When a robotic mower has to stop at once, someone slaps this part on its roof. A press anywhere, even on one end, must work at least one of two switches.

Plan from the button's middle, x along its length; heights from the ground, mm.
- Roof opening: roof top at 244. At the rear the roof's frame bounds it, 76 wide, corner radius 7, ending 16 from the button's middle. At the front a notch in the lid, which swings up there, bounds it, 78 wide and ending 20 from the middle.
- Floor beneath: 229. Two slots go through it at x ±7.5, 9.2 long and 8.05 wide at their lower end, at 220.
- A spring stands on the floor round each slot: 11 outside, 9.2 inside, 19.8 long at rest, pushing with 4.8 N.
- Switch plungers, 8 across, at x ±27, with tips at 237. They bottom after 3 mm. The switches' heads round them are 15 across and stand 2 above the floor.
- A slap of 200 N must not break button or switches.
- It can't be lifted out.
- Red, and still red after years of sun.
- 50,000 a year.

To be hit without aiming, the button fills its opening: 74 x 30 mm with 1 mm of gap to the frame, 2 mm to the lid at the sides and 5 mm in front, where the lid swings up past it. It stands 7 mm proud of the roof at 251. It is a hollow cap with 2.2 mm walls, moulded in ASA coloured red right through, so that sun and scratches don't fade the signal.

Its lower rim rests at 231.6. After 2.6 mm it lands on the floor, which takes the slap, and the plungers still have 0.4 mm left.

Two posts, 7.6 mm thick at their tips, run down inside the springs and through the slots to 220. A screw and washer under each keeps the button in. Along the button they have 0.8 mm of play on each side, so a press on one end rocks it onto that end's switch. Two shorter posts at x ±27 end at 237 and touch the plungers. It starts to move at about 10 N, plus the switches.

Each end wall has a notch through the middle of its lower rim, 10 mm wide and 3 mm high, so that the button can't catch on a switch. A plain rim would pass the switches' heads by only 0.3 mm, while the posts' play lets the button sit 0.8 mm off centre. An end wall could then land on a head after 0.6 mm, and a press on that end might work neither switch. With the button right down, the notches still clear the heads by 1 mm in height.

CAD program (build123d, mm):

```python
"""Stop button."""

import math
from build123d import *

DRAFT = 1.5
SIDES = (1, -1)
UP = (0, 0, 1)
LARGE = {"d": 3.9, "head": (7.4, 3.2), "pilot": 3.1, "clear": 4.5, "boss": 7.6}  # thread-forming screws
STOP_SIZE = (74, 30)
STOP_TOP = 251
STOP_FLOOR, STOP_TRAVEL, STOP_POST_X, STOP_GUIDE, STOP_WALL = 229, 2.6, 7.5, 220, 2.2
SWITCH_X = 27
STOP_PLUNGER = 237
STOP_NOTCH = (10, 3)  # width and height
CUT = Mode.SUBTRACT


def slope(angle):
    return math.tan(math.radians(angle))


def pairs(places):
    """Each place on the left and on the right."""
    return [(side * x, *rest) for x, *rest in places for side in SIDES]


def rod(at, d, length, axis=UP, draft=0.0):
    """A round post or hole from a point along an axis; it narrows by the draft."""
    plane = Plane(at, z_dir=axis)
    return Solid.make_cone(d / 2, d / 2 - length * slope(draft), length, plane) if draft else Solid.make_cylinder(d / 2, length, plane)


def pilot(mouth, depth, axis, screw):
    """The cored hole of a screw boss."""
    return rod(mouth, screw["pilot"], depth, axis, 0.55)


def outline(points, plane=Plane.XY, r=0.0):
    """A polygon on a plane, its corners rounded by r; a corner with a third value has that radius."""
    clockwise = sum(a[0] * b[1] - a[1] * b[0] for a, b in zip(points, [*points[1:], points[0]])) < 0
    face = Face(Wire.make_polygon([(*p[:2], 0) for p in (points[::-1] if clockwise else points)]))
    for *corner, radius in (p for p in points if len(p) > 2):
        face = face.fillet_2d(radius, [v for v in face.vertices() if math.dist((v.X, v.Y), corner) < 1e-6])
    return plane * (face.fillet_2d(r, face.vertices()) if r else face)


def oblong(size, r, at=(0, 0, 0)):
    x, y = size[0] / 2, size[1] / 2
    return outline([(-x, -y), (x, -y), (x, y), (-x, y)], Plane(at), r)


def drawn(face, length, draft=0.0):
    """A sketch drawn out along its normal, or against it; it narrows by the draft."""
    face = face if length > 0 else -face
    way = face.normal_at() * abs(length)
    return Solid.extrude_taper(face, way, draft) if draft else Solid.extrude(face, way)


foot, ceiling = STOP_FLOOR + STOP_TRAVEL, STOP_TOP - STOP_WALL
with BuildPart() as button:
    extrude(oblong(STOP_SIZE, 6, (0, 0, foot)), STOP_TOP - foot, taper=DRAFT)
    fillet(button.edges().group_by(Axis.Z)[-1], 4)
    room = drawn(oblong([v - 2 * STOP_WALL for v in STOP_SIZE], 6 - STOP_WALL, (0, 0, foot)), ceiling - foot, DRAFT)
    add(room.fillet(4 - STOP_WALL, room.edges().group_by(Axis.Z)[-1]), mode=CUT)
    # a notch in each end wall, over the switch's head; one bar cuts both, before the posts stand in its way
    add(drawn(oblong((STOP_SIZE[0] + 2, STOP_NOTCH[0]), 0, (0, 0, foot)), STOP_NOTCH[1], DRAFT), mode=CUT)
    # guide posts inside the springs, and the pushers of the switches
    for x, z in pairs([(STOP_POST_X, STOP_GUIDE), (SWITCH_X, STOP_PLUNGER)]):
        add(rod((x, 0, z), LARGE["boss"], ceiling + 1 - z, UP, -0.55))
        add(pilot((x, 0, z), ceiling - z, UP, LARGE), mode=CUT)

result = button.part
```
